This bar presses the sheet onto the bed of a 3.2 m brake and guides a slitting cutter. Datum: the nose tip at bed level, in mm.

- Nose: a replaceable 0.8 steel strip, R2 outside, rising at 22°. It snaps behind a knee 16.5 back and a heel 29 back.
- Arms: 16, at 32.5 either side of eight frames 414 apart. Their undersides are 41 up, from 80 back, with 9 holes at 98 and 143.
- Cutter: grooved rollers grip a 7 round rail centred 67.2 back, 49.9 up. Others roll on a face rising at 38° from 21.5 back, 11 up. It needs an end stop 1616 left of the middle.
- Measuring tape, 16 × 0.3, on that face.
- Four buffers push forward on the bar's rear edge when the jaw is open, with about 0.7 kN each.

Clamping force is 18.1 kN, 2.26 kN a frame. Flanges must fold to 130°. The bar works outdoors. Build rate: 400 a year.

Nose, cutter rail and tape groove all run the full length, so one 6063-T6 die forms them. The bar is 3244 mm long.

The core of the nose is R1.2, which the 0.8 strip brings to R2. Knee and heel are undercut for the strip's edges, so it snaps on without screws.

The cutter's 7 bead stands on the 38° slope. By itself it limits a long flange to about 143°, by estimate, which still leaves room beyond 130°. The tape's groove is 0.8 deep, so the tape lies 0.5 below the surface.

A closed chamber keeps the bar stiff between the arms. The top flange is 5 thick, with ribs of 12 under both rows of arm screws for M8 threads. The nose force prises the bar about the arms' front edge: 2.26 × 78 / 63 / 2 = 1.4 kN on each rear screw, even if the front ones carry nothing. The rear rib also gives the buffers a solid edge.

An M6 thread in the slope takes the cutter's stop screw.

The model, in CadQuery:

```python
"""Clamping bar."""

from math import cos, radians, sin, tan
import cadquery as cq

overall_length = 3250
cap_t = 3
bed_length = overall_length - 2 * cap_t
frame_count, frame_pitch = 8, 414
frame_xs = [(k - (frame_count - 1) / 2) * frame_pitch for k in range(frame_count)]
edge_break = 0.3
arm_gap = 40
jaw_gap = 0.3  # from the bed to the strip, with the jaw locked and empty, before it is adjusted to the sheet
nose_r = 2
nose_angle = 22
strip_t = 0.8
sole_z, core_r = jaw_gap + strip_t, nose_r - strip_t
knee_y = 16.5
hook_angle = 12
heel_y, heel_lip, heel_angle = 29, 3, 15
slope_y, slope_z, slope_angle = 21.5, 11, 38
bead_s, bead_n, bead_d = 60, 2.5, 7  # the cutter's rail: along the slope and off it
stop_x = -1616
stop_s = 47.5
stop_thread = 10
tape_s = 34
tape_w = 16
tape_play = 0.2
tape_groove = 0.8
arm_z = 41
arm_w = 25
arm_x = (arm_gap + arm_w) / 2
bar_shoulder_y, bar_belly = 70, [(39, 12, 20), (heel_y, 5.5, 1)]
bar_flange_t, bar_rib_t, bar_rib_w, bar_rib_flare = 5, 12, 16, 3
bar_chamber = [(33, 13.5, 2), (89, 32, 1), (89, arm_z - bar_flange_t, 1), (61.5, arm_z - bar_flange_t, 3)]
arm_screw_ys = (98, 143)


def outline(*corners):
    """A sketch through corners (u, v) or (u, v, radius)."""
    points = [corner[:2] for corner in corners]
    sketch = cq.Sketch().polygon([*points, points[0]])
    for corner in corners:
        if len(corner) == 3:
            nearest = cq.selectors.NearestToPointSelector((*corner[:2], 0))
            sketch = sketch.vertices(nearest).fillet(corner[2]).reset()
    return sketch


def on_slope(s, n):
    """A point s up the clamping bar's slope and n above it."""
    a = radians(slope_angle)
    return slope_y + s * cos(a) - n * sin(a), slope_z + s * sin(a) + n * cos(a)


def nose_corners(angle):
    """Apex and knee of the wedge inside the nose strip."""
    apex_y = nose_r - core_r / tan(radians(angle / 2))
    return (apex_y, sole_z), (knee_y, sole_z + (knee_y - apex_y) * tan(radians(angle)))


rib_z, flange_z = arm_z - bar_rib_t, arm_z - bar_flange_t
(first_rib, first_rib_end), (last_rib, back) = [(y - bar_rib_w / 2, y + bar_rib_w / 2) for y in arm_screw_ys]
tape_from, tape_to = tape_s - tape_w / 2 - tape_play, tape_s + tape_w / 2 + tape_play
nose_apex, nose_knee = nose_corners(nose_angle)
notch_z = nose_knee[1] - (slope_y - knee_y) * tan(radians(hook_angle))

profile = outline(
    # The nose, and the slope with the tape's groove
    (*nose_apex, core_r), (*nose_knee, core_r), (slope_y, notch_z, 0.4), (slope_y, slope_z, 0.5),
    on_slope(tape_from, 0), on_slope(tape_from, -tape_groove), on_slope(tape_to, -tape_groove), on_slope(tape_to, 0),
    on_slope(bead_s, 0), on_slope(bead_s, -2), (bar_shoulder_y, arm_z, 1),
    # The flange, with a rib under each row of screws
    (back, arm_z, 1), (back, rib_z, 1), (last_rib, rib_z, 2), (last_rib - bar_rib_flare, flange_z, 2),
    (first_rib_end + bar_rib_flare, flange_z, 2), (first_rib_end, rib_z, 2), (first_rib, rib_z, 3),
    # The belly and the heel
    *bar_belly, (heel_y, sole_z + heel_lip * tan(radians(heel_angle)), 0.4), (heel_y - heel_lip, sole_z, core_r),
)

end = cq.Workplane("YZ", origin=(-bed_length / 2, 0, 0))
bead = end.center(*on_slope(bead_s, bead_n)).circle(bead_d / 2).extrude(bed_length)
chamber = end.placeSketch(outline(*bar_chamber)).extrude(bed_length)
bar = end.placeSketch(profile).extrude(bed_length).union(bead).cut(chamber)
bar = bar.faces("<X or >X").edges().chamfer(edge_break)

arm_screws = (
    cq.Workplane("XY", origin=(0, 0, arm_z))
    .pushPoints([(x + side * arm_x, y) for x in frame_xs for side in (-1, 1) for y in arm_screw_ys])
    .circle(8 / 2)  # M8
    .extrude(-bar_rib_t)
)
slope = cq.Plane(
    origin=(stop_x, *on_slope(stop_s, 0)),
    xDir=(1, 0, 0),
    normal=(0, -sin(radians(slope_angle)), cos(radians(slope_angle))),
)
stop_screw = cq.Workplane(slope).circle(6 / 2).extrude(-stop_thread)  # M6

result = bar.cut(arm_screws).cut(stop_screw)
```
